A robot finds its user by timing sound at two receivers, one on each side of its head. This housing holds the right one out at the side.

Datum: the head's centre; x ahead, y left, z up in the head's axes, in mm. The head looks up by 22 degrees.
- Receiver: in a round rubber boot, 14 across and 12.5 long, centred at y -120. It must look level ahead, not up.
- Head: a ball 132 across and 113 high. Its visor stands 3.7 proud, with its lower edge at z 0 and its rear edge near x -6.
- Head wall: a slot 11.6 wide at x -12, with its floor at z -20.8. Inside, a seat at y -33, z -20.5 can be reached with a screwdriver from below.
- A two-core lead, 2 thick, with a plug 5.9 x 4.5 x 12, runs into the head.
- Overall reach: y -150.
- Knocks, rain, painted; 1,000 a year.

The housing weighs little and carries little, so an ABS shell will do, 2 mm thick at the root and thinning to 1.5 round the receiver, moulded and painted. It is a flat ellipsoid, 29 mm deep and 61 high, reaching to y -135. It is turned back by the head's 22 degrees and stands upright, so the receiver's hole points level. That hole is 13.75 mm, tight on the 14 mm boot, and is drilled in a jig because it lies across the mould's draw.

The open root follows the ball with 0.1 to 0.4 mm of play and has a notch for the visor's edge, so pod and head can't turn on each other.

A web inside the shell runs out as a tongue, 10.4 mm wide and 2 thick at the screw. It enters the slot and ends 6 mm past the seat, where an M3 screw from below bites in a clip nut. The nut's 0.5 mm leaf fills the gap to the seat. The web is also the shelf for the lead's plug.

The tongue's draft widens it by 0.6 mm between the screw and the head's wall. A tongue 11 mm wide at the screw would fill the slot there and could jam; this one is 11 mm wide at the wall, which leaves 0.3 mm of play on each side.

The web is 2.8 mm thick at its edge and 3.9 at its far end, where the shell has only 1.5, so in plain ABS it would draw sink marks into the painted outside. The ABS is therefore moulded with a little blowing agent, which keeps the skin from sinking; the paint hides its streaks. The mouldings rest for two days before they are painted, so that leftover gas doesn't blister the paint.

The part in build123d (millimetres):

```python
"""Right pod."""

import math
from build123d import *

head_tilt = 22
rib_draft = 0.6
shut_draft = 3  # degrees, at an edge where the halves of a mould shut on each other
root_round = 0.8
head_r, head_high = 66, 56.5
head_sink = 1.5  # draft at the rims
pod_wall = 2
visor_gap, visor_wall, visor_back = 1.2, 2.5, (-6, 6)  # rear edge: x at the rim, degrees of lean
pod_at, pod_size = (-4.4, 56, -3.3), (14.5, 79, 30.5)
receiver_y = 120
boot_hole = 13.75
boot_seat = 2
pod_screw = (-12, 33, -20)
pod_tongue = (10.4, 2, 6)  # width and thickness at the screw, end past it; draft makes it 11 wide in the head's slot of 11.6
pod_web = (70, 138)  # y; thicker than the shell, so the ABS has a little blowing agent against sink marks
pod_hole = 3.4
UP, DOWN, LEFT, RIGHT, AHEAD, BACK = (Vector(v) for v in ((0, 0, 1), (0, 0, -1), (0, 1, 0), (0, -1, 0), (1, 0, 0), (-1, 0, 0)))
CUT = Mode.SUBTRACT
KEEP = Mode.INTERSECT


def tan(degrees):
    return math.tan(math.radians(degrees))


def way(degrees, r=1.0):
    return Vector(r * math.cos(math.radians(degrees)), r * math.sin(math.radians(degrees)))


def xz(p, y=0.0):
    """A point of the side view, in space."""
    x, z = tuple(p)[:2]
    return Vector(x, y, z)


def outline(corners, grow=0.0):
    """A closed wire of lines and arcs through corners (a, b, radius), moved outward by grow."""
    points = [Vector(*tuple(c)[:2]) for c in corners]
    hand = math.copysign(1, sum(a.cross(b).Z for a, b in zip(points, points[1:] + points[:1])))
    stops = []
    for k, (p, c) in enumerate(zip(points, map(tuple, corners))):
        u, v = (p - points[k - 1]).normalized(), (points[(k + 1) % len(points)] - p).normalized()
        turn = math.atan2(u.cross(v).Z, u.dot(v))
        p = p + Vector(u.Y + v.Y, -u.X - v.X) * (hand * grow / (1 + u.dot(v)))
        r = c[2] + grow * hand * math.copysign(1, turn) if len(c) > 2 and c[2] else 0
        run = r * abs(math.tan(turn / 2))
        stops.append((p - u * run, p + (v - u).normalized() * r * (1 / math.cos(turn / 2) - 1), p + v * run) if r > 0 else (p,))
    edges = []
    for a, b in zip(stops, stops[1:] + stops[:1]):
        edges += [Edge.make_three_point_arc(*a)] if len(a) > 1 else []
        edges += [Edge.make_line(a[-1], b[0])] if (a[-1] - b[0]).length > 1e-6 else []
    return Wire(edges)


def drafted(corners, z0, z1, level, angle, grow=0.0):
    """A prism from z0 to z1 that has the outline at level and narrows upward by angle."""
    return Solid.make_loft([outline(corners, grow + (level - z) * tan(angle)).moved(Location((0, 0, z))) for z in (z0, z1)], ruled=True)


def rod(d, at, along, length, taper=0.0):
    """A pin or hole of diameter d at its start, widening by taper degrees a side."""
    plane = Plane(Vector(at), z_dir=Vector(along))
    return Solid.make_cone(d / 2, d / 2 + length * tan(taper), length, plane) if taper else Solid.make_cylinder(d / 2, length, plane)


def rib(a, b, tip, root, thick):
    """A wall from a to b, thick at height root and thinning to its edge at height tip."""
    a, b = Vector(*a), Vector(*b)
    n = (b - a).normalized().cross(UP)
    rings = [Wire.make_polygon([p + n * s * t / 2 + UP * z for p, s in ((a - e, 1), (b + e, 1), (b + e, -1), (a - e, -1))])
             for z, t in ((root, thick), (tip, thick - 2 * abs(root - tip) * tan(rib_draft))) for e in [(b - a).normalized() * t / 2]]
    return Solid.make_loft(rings, ruled=True)


def creases(shape, hollow=True, degrees=60):
    """The edges at which two faces turn by more than degrees: a piece's inside corners or, if not hollow, the edges of the room that forms them."""
    sides = {}
    for face in shape.faces():
        for edge in face.edges():
            sides.setdefault(edge, []).append((face.normal_at(edge @ 0.5), edge % 0.5))
    pairs = [(edge, *s) for edge, s in sides.items() if len(s) == 2]
    return ShapeList(edge for edge, (a, along), (b, _) in pairs if a.get_angle(b) > degrees and (a.cross(b).dot(along) < 0) == hollow)


def ellipsoid(a, b, c, poles):
    return Solid.make_sphere(1, poles).transform_geometry(Matrix([[a, 0, 0, 0], [0, b, 0, 0], [0, 0, c, 0], [0, 0, 0, 1]]))


def ovoid(r, high, z=0.0):
    """A flattened ball about Z."""
    arc = Edge.make_bezier((0, 0, -high), (2 * r, 0, -high), (2 * r, 0, high), (0, 0, high), weights=[3, 1, 1, 3])  # half an ellipse
    return Solid.revolve(Face(Wire([arc, Edge.make_line(arc @ 1, arc @ 0)])), 360, Axis.Z).moved(Location((0, 0, z), (0, 0, 140)))


def beyond(plane, size=700.0):
    """All that lies on the plane's +z side."""
    return Solid.make_box(2 * size, 2 * size, size, Plane(plane.from_local_coords((-size, -size, 0)), plane.x_dir, plane.z_dir))


SIDE = Plane.XZ.location


def facing(at, along, x_dir=None):
    return Plane(Vector(at), x_dir=x_dir, z_dir=Vector(along)).location


def spot(place, *p):
    return (place * Location(Vector(*p))).position


def crown(s, grow=0.0):
    """The ball of the upper (1) or lower (-1) half; its centre lies past the rim, for draft."""
    return ovoid(head_r + grow, head_high + head_sink + grow, -s * head_sink)


visor_sector = [(visor_back[0], 0), (90, 0), (90, 80), (visor_back[0] - 80 * tan(visor_back[1]), 80)]
POD = Location(pod_at, (0, head_tilt, 0))  # the pods stand upright, though the head looks up


def pod_body(grow=0.0):
    return POD * ellipsoid(*(v + grow for v in pod_size), Plane((0, 0, 0), x_dir=BACK, z_dir=LEFT))


def pod_root(play=0.15):
    """What the left pod leaves free for head and visor; the visor's notch widens toward the head."""
    visor_r = head_r + visor_gap + visor_wall
    notch = SIDE * drafted(visor_sector, -100, -40, -visor_r, -shut_draft, play)
    return [ovoid(head_r + play, head_high - 1.15 + play), crown(1, visor_gap + visor_wall + play) & notch, beyond(Plane.XZ.offset(-pod_at[1] + 6))]


def boot_place(s):
    """z points ahead, out of the pod."""
    p = spot(POD, boot_seat, receiver_y - pod_at[1], 0)
    return facing((p.X, s * p.Y, p.Z), xz(way(-head_tilt)), LEFT)


def pod_moulding():
    """The left pod, with a web that runs out as the tongue."""
    x, y, z = pod_screw
    wide, thick, past = pod_tongue
    near, far = (v - y for v in pod_web)
    level = facing((x, y, z + thick / 2), LEFT, AHEAD)
    with BuildPart() as web:
        add(level * rib((-20, 0), (20, 0), near, far, thick + 2 * far * tan(rib_draft)))
        add(pod_body(-pod_wall / 2), mode=KEEP)
    with BuildPart() as shell:
        add(pod_body())
        add([pod_body(-pod_wall), *pod_root()], mode=CUT)
        add(web.part)
        add(level * rib((1 - wide / 2, 0), (wide / 2 - 1, 0), -past, near + 2, thick + 2 * (near + 2) * tan(rib_draft)))
        corners = creases(shell.part, degrees=10)
        fillet([corners.sort_by(SortBy.LENGTH)[-1], *corners.sort_by_distance((x, pod_web[0], z))[:2]], root_round)  # over the web, and at the tongue's root
    return shell.part


s = -1

with BuildPart() as shell:
    add(pod_moulding())
    add([rod(pod_hole, Vector(pod_screw) + DOWN * 2, UP, 6), boot_place(1) * rod(boot_hole, (0, 0, -1), UP, 20)], mode=CUT)
    if s < 0:
        mirror(about=Plane.XZ, mode=Mode.REPLACE)

result = shell.part
```
